Design the first-stage gas head, 1,500 a year, for acid and ethanol vapour with condensate. Datum: its joint with the housing, z outward, y up, mm.
- Housing: recess 114.8 across; the head clamps a diaphragm rim there at z −2, outside radius 52. Eight M5 on a 124 circle, 30° and 60° off the axes, 620 N each.
- Diaphragm: rises from z −2 by 5.1 out to radius 30, 5.8 at radius 38, nothing at 52. Dead room spoils the vacuum.
- Valve bodies, 18 long, under a plate at z 26: inlet 25.9 across at y −16, outlet 23.9 at y 16. Each nips a disc 21.8 × 1.2 by 0.2; gas passes 5.5 to 12.5 above its foot. The inlet flap opens 1.3 inward.
- Plate: two more M5 at x ±30.
- G3/8 fittings: inlet at −x, outlet on top. Each seals by an O-ring 14.7 × 1.5 in a neck 15 across, 2.5 to 5 below its shoulder. G1/8 air valve below.

Acid rules out bare metal, and PTFE can't be injection moulded, so the head is milled from a block: 120 mm square and 26 mm thick, plus a 2 mm spigot.

The chamber's roof follows the risen diaphragm: 5.25 mm high at radius 30, 5.95 at 38.5, then down to zero at 52. That leaves between 0.1 and 0.2 mm. Only about 3.7 mm of floor separates chamber and valve seats, so the 3.5 mm gas holes, six at the inlet and four at the outlet, hold little dead gas. A pocket 1.3 mm deep gives the inlet flap its room.

The spigot is 114.2 mm across, 0.6 less than the recess, because PTFE grows when warm. Pockets of 26 and 24 mm take the valve bodies, with 30° lead-ins for their O-rings. Passages of 9 mm meet the bodies where gas passes. The air valve opens into the chamber at y −40, on its low side. Holes at x ±30 take steel thread inserts, since PTFE threads would creep.

The model, in CadQuery:

```python
"""First stage head."""

from math import cos, radians, sin, tan
import cadquery as cq

CLEAR = {3: 3.4, 4: 4.5, 5: 5.5, 6: 6.6}
SQUARE = 120
HALF = SQUARE / 2
RIM_SINK = 2  # the head's spigot clamps the diaphragm this far inside the crankcase
RECESS_D = 114.8
HEAD_T = 26
HEAD_SPIGOT_D = RECESS_D - 0.6  # room for the PTFE to grow
HEAD_SCREWS = [(62 * cos(radians(a + q)), 62 * sin(radians(a + q))) for q in (0, 90, 180, 270) for a in (30, 60)]
INNER_SCREWS = [(-30, 0), (30, 0)]
INSERT_HOLE = 7.2
INSERT_DEPTH = 16
CHAMBER_H, CHAMBER_FLAT, CHAMBER_R = 5.3, 8, 52
ROOFS = {-1: [(17, 5.2), (30, 5.25), (33, 5.4), (38.5, 5.95), (44, 5.25), (46.5, 3.9), (48, 2.7), (50, 0.8)],
         1: [(22, 5.15), (28, 5.2), (35.5, 5.5), (39.5, 5.8), (44.5, 4.9), (47, 3.4), (48.5, 2.1), (50, 0.7)]}
LIFT = 1.3
CAGE_D = 18
VALVE_AT, SEAT_Z, POCKET_FLOOR, DISC_RECESS = 16, 7, 9, 22
INLET_D = 26
OUTLET_D = 24
RING_LEAD = 1.2  # every O-ring is led in at 30 degrees
RING_LEAD_W = RING_LEAD * tan(radians(30))
HOLE_D, SEAT_HOLES, CAGE_HOLES = 3.5, (3.5, 4), (6.9, 6)  # holes: circle radius, count
PORT_AT = 14
PASSAGE_AT = 16.5
PASSAGE_D = 9
G38, G38_PITCH, PORT_THREAD = 16.66, 1.337, 14  # G3/8, ISO 228
PORT_SEAL_D = 17.4
NECK_L = 2.5
LAND_L = 2.5
PORT_SINK = LAND_L + NECK_L
G18, G18_PITCH, VENT_THREAD = 9.73, 0.907, 9  # G1/8, ISO 228
VENT_AT, VENT_R, VENT_D, VENT_JET = 8.5, 40, 3, 2.5
VENT_L = HALF - VENT_R + 2


def turned(*profile):
    """A solid of revolution about z from (radius, z) corners."""
    return cq.Workplane("XZ").polyline(profile).close().revolve(360, (0, 0), (0, 1)).val()


def tapped(d, depth, pitch):
    """A threaded hole going down from z = 0, with its tap drill running on."""
    core, end = (d - pitch) / 2, depth + 2.5 * pitch
    return turned((0, 0), (d / 2, 0), (d / 2, -depth), (core, -depth), (core, -end), (0, -end))


def chamber(s):
    return (
        cq.Workplane("XZ")
        .moveTo(CHAMBER_FLAT, CHAMBER_H)
        .spline([*ROOFS[s], (CHAMBER_R, 0)], tangents=[(1, 0), (1, -0.3)], includeCurrent=True)
        .lineTo(0, 0)
        .lineTo(0, CHAMBER_H)
        .close()
        .revolve(360, (0, 0), (0, 1))
    )


def seal_bore(d, depth):
    """A bore going down from z = 0, with a lead-in for its O-ring."""
    return turned((0, 0), (d / 2 + RING_LEAD_W, 0), (d / 2, -RING_LEAD), (d / 2, -depth), (0, -depth))


s = -1

head = (
    cq.Workplane("XY")
    .box(SQUARE, SQUARE, HEAD_T, centered=(True, True, False))
    .union(cq.Workplane("XY").circle(HEAD_SPIGOT_D / 2).extrude(-RIM_SINK))
    .cut(chamber(s).translate((0, 0, -RIM_SINK)))
)
head = (
    head.faces(">Z")
    .workplane(origin=(0, 0, HEAD_T))
    .pushPoints(HEAD_SCREWS)
    .hole(CLEAR[5])
    .pushPoints(INNER_SCREWS)
    .hole(INSERT_HOLE, INSERT_DEPTH)
)

for y, d, (holes_r, count) in ((s * VALVE_AT, INLET_D, CAGE_HOLES), (-s * VALVE_AT, OUTLET_D, SEAT_HOLES)):
    top = cq.Workplane("XY", origin=(0, y, HEAD_T))
    head = (
        head.cut(seal_bore(d, HEAD_T - POCKET_FLOOR).moved(cq.Location((0, y, HEAD_T))))
        .cut(top.circle(DISC_RECESS / 2).extrude(-(HEAD_T - SEAT_Z)))
        .cut(top.polarArray(holes_r, 0, 360, count).circle(HOLE_D / 2).extrude(-HEAD_T))
    )

# the inlet's flap opens into this
head = head.cut(cq.Workplane("XY", origin=(0, s * VALVE_AT, SEAT_Z)).circle(CAGE_D / 2).extrude(-LIFT))

for x, y, normal, length in ((s * HALF, -VALVE_AT, (s, 0, 0), HALF), (0, HALF, (0, 1, 0), HALF - VALVE_AT)):
    port = cq.Location(cq.Plane(origin=(x, y, PORT_AT), normal=normal))
    passage = cq.Plane(origin=(x, y, PASSAGE_AT), normal=normal)  # level with the valve's waist
    head = (
        head.cut(seal_bore(PORT_SEAL_D, PORT_SINK).moved(port))
        .cut(tapped(G38, PORT_THREAD, G38_PITCH).moved(port))
        .cut(cq.Workplane(passage).circle(PASSAGE_D / 2).extrude(-length))
    )

if s < 0:
    vent = cq.Plane(origin=(0, -HALF, VENT_AT), normal=(0, -1, 0))
    head = (
        head.cut(tapped(G18, VENT_THREAD, G18_PITCH).moved(cq.Location(vent)))
        .cut(cq.Workplane(vent).circle(VENT_D / 2).extrude(-VENT_L))
        .cut(cq.Workplane("XY", origin=(0, -VENT_R, 0)).circle(VENT_JET / 2).extrude(VENT_AT))
    )

result = head
```
